Design the housing that carries the hollow spindle of a welding turntable. Heights are from its seat on the head's top plate, positive towards the table.

The plate is 11 mm thick under the seat, with a 170 mm hole and six M8 threads on a 192 mm circle, in a 212 mm recess. Two taper roller bearings, 110 x 150 x 25 with cups 20 mm wide, face away from each other: the upper cup's back is at +5, the lower one's at -34. A 125 x 150 x 12 lip seal runs on the spindle above them. The spindle's 160 mm flange starts at +47. Below, the teeth of a 191 mm worm wheel start at -68 and its 136 mm hub at -60, and other parts leave 98 mm of radius free under the plate.

The bearings see 3.8 kN along the axis with the table level, or 320 N m of tipping moment with it upright. Grinding dust falls on it from above. Yearly need: 300.

Both cups must be in line, so one rigid piece holds them. Cast iron from a sand mould suits a thick ring at 300 a year; it is turned from both ends, and both cup seats are ground in one holding.

The cups are pushed against a shoulder between them, 39 mm long with a 140 mm bore, which takes thrust either way. Their seats are 149.96 mm for a press fit. The seal has the same 150 mm outside, so the upper bore simply runs on to the top and takes it too.

The outside is 170 mm, turned to 169.88 to enter the plate, and leaves 10 mm of wall round the cups. The flange is 210 mm across and 16 mm thick. The tipping moment adds at most 4 × 320 / (6 × 0.192) = 1.1 kN to a screw, which is little for M8.

The body runs from -57 to +44 mm: 3 mm below the spindle flange and 11 mm above the worm wheel's teeth. The wheel's hub comes within 3 mm of that end, but is narrower than the bore.

CAD program (FreeCAD, mm):

```python
"""Bearing housing. Z runs up the spindle from the head's tilt axis, so the seat is at z = 74."""

from math import cos, radians, sin

import FreeCAD as App
import Part
from FreeCAD import Vector

CLEAR = {4: 4.5, 5: 5.5, 6: 6.6, 8: 9, 10: 11, 16: 17.5}
HEAD_TOP = 75
MAIN_BEARING, UPPER_W, LOWER_W = (110, 150, 25, 20), 79, 40  # 32922: bore, outside, width, cup width
HOUSING_D, HOUSING_FROM, HOUSING_TO, HOUSING_BORE = 170, 17, 118, 140
HOUSING_FLANGE = 210
HOUSING_FLANGE_T = 16
HOUSING_PCD = 192
HOUSING_SEAT = HEAD_TOP - 1


def polar(r, angle):
    return r * cos(radians(angle)), r * sin(radians(angle))


def circle_of(pcd, count, first=0):
    return [polar(pcd / 2, first + 360 * k / count) for k in range(count)]


def chamfered(profile):
    """The corners (diameter, z) of a turned outline; a third number chamfers that corner."""
    corners = []
    for k, (d, z, *size) in enumerate(profile):
        here = Vector(d / 2, 0, z)
        sides = [Vector(p[0] / 2, 0, p[1]) for p in (profile[k - 1], profile[(k + 1) % len(profile)])]
        corners += [here + (side - here).normalize() * size[0] for side in sides] if size else [here]
    return [(2 * p.x, p.z) for p in corners]


def section(profile):
    """The half section of a turned piece, to be revolved about Z."""
    points = [Vector(d / 2, 0, z) for d, z in chamfered(profile)]
    return Part.Face(Part.makePolygon(points + points[:1]))


HOUSING_SCREWS = circle_of(HOUSING_PCD, 6, 30)
CUP_D, HOUSING_PILOT = MAIN_BEARING[1], HOUSING_D - 0.12
CUP_SEAT = CUP_D - 0.04
FLANGE_TOP = HOUSING_SEAT + HOUSING_FLANGE_T
HOUSING = [(CUP_SEAT, HOUSING_FROM, 1), (HOUSING_PILOT, HOUSING_FROM, 1), (HOUSING_PILOT, HOUSING_SEAT), (HOUSING_FLANGE, HOUSING_SEAT, 1), (HOUSING_FLANGE, FLANGE_TOP, 1),
           (HOUSING_D, FLANGE_TOP), (HOUSING_D, HOUSING_TO, 1), (CUP_SEAT, HOUSING_TO, 1), (CUP_SEAT, UPPER_W), (HOUSING_BORE, UPPER_W), (HOUSING_BORE, LOWER_W), (CUP_SEAT, LOWER_W)]

housing = section(HOUSING).revolve(Vector(0, 0, 0), Vector(0, 0, 1), 360)
holes = [Part.makeCylinder(CLEAR[8] / 2, HOUSING_TO - HOUSING_FROM, Vector(x, y, HOUSING_FROM)) for x, y in HOUSING_SCREWS]
housing = housing.cut(holes)

result = housing
Part.show(result)
```
